The front and rear of a robot's pedestal each have a small foot, carried by a cross rail. Please design the upright plate between foot and rail.

Heights are from the top of the foot's floor plate, on which your plate stands.
- The rail is 80 mm square tube, 5 mm wall, 8 mm corner radii. It lies from 95 to 175 mm up and runs 412 mm to each side of the middle.
- The floor plate is 300 mm wide.
- Two upright webs, 12 mm thick and 170 mm high, meet your plate's outer face 138 mm to each side of the middle.

At worst the floor pushes up with 25 kN, 95 mm out from the rail's face. The number is 400 a year, for dry and dusty halls.

The plate has to pass 25 kN × 95 mm = 2.4 kN m from two narrow webs into a thin tube. I make it a plain rectangle of S235, 300 wide, 180 high and 12 mm thick, cut by laser.

- *Height:* it ends 5 mm above the rail. The tube's rounded corners then form a groove against the plate at top and bottom, ready for a weld.
- *Welds:* these lie about 70 mm apart, so each takes 34 kN. Over 300 mm with a 4 mm throat that would be 28 MPa, but the load comes in at the webs. On the 30 mm behind each web it is about 140 MPa, and 150 MPa together with the upright 25 kN. A weld in S235 bears 208 MPa.
- *Thickness:* the webs end opposite the rail. Through 12 mm of plate each web's load spreads from 12 to about 30 mm of the 5 mm tube wall: by 12 mm inward, but outward only by the 6 mm of plate that is there.
- *Width:* it matches the floor plate, and leaves 6 mm outside each web for its outer weld.

It needs no holes or bends.

The part in build123d (millimetres):

```python
"""Outrigger back, drawn lying flat: its height runs along x, from -90 to 90, and its width along y. The face at z = 0 goes against the rail."""

from build123d import *

LEAD_IN = 1  # chamfer at the mouth of a bored seat
GUSSET_T = 12
FOOT_W = 300
FOOT_H = 180


def spun(points):
    with BuildPart() as body:
        with BuildSketch(Plane.XZ):
            Polygon(*points, align=None)
        revolve(axis=Axis.Z)
    return body.part


def solid_of(points):
    return spun([(0, points[0][1]), *points, (0, points[-1][1])])


def drills(holes):
    tools = []
    for h in holes:
        r, mouth = h.d / 2, (h.tap or h.d) / 2
        points = [(h.sink / 2, 1), (h.sink / 2, 0), (mouth, mouth - h.sink / 2)] if h.sink else [(mouth, 1)]
        points += [(mouth, -h.tap_depth), (r, -h.tap_depth)] if h.tap else []
        tool = spun([(0, 1), *points, (r, -h.depth), (0, -h.depth - 0.6 * r)])
        tools += [f * tool for f in h.frames]
    return tools


def bores(seats):
    tools = []
    for seat in (s for s in seats if s.steps):
        r = seat.steps[0][0] / 2
        points, top = [(r + LEAD_IN, 1), (r + LEAD_IN, 0)], LEAD_IN
        for d, depth in seat.steps:
            points, top = points + [(d / 2, -top), (d / 2, -depth)], depth
        tools.append(seat.frame * solid_of(points))
    return tools


def machined(blank, seats, holes):
    with BuildPart() as piece:
        add(blank)
        for tools in (bores(seats), *(drills([h]) for h in holes)):
            if tools:
                add(tools, mode=Mode.SUBTRACT)
    return piece.part


def plate(sketch, t, holes=()):
    with BuildPart() as piece:
        extrude(sketch, amount=t, dir=(0, 0, 1))
    return machined(piece.part, [], holes)


with BuildSketch() as blank:
    Rectangle(FOOT_H, FOOT_W)

result = plate(blank.sketch, GUSSET_T)
```
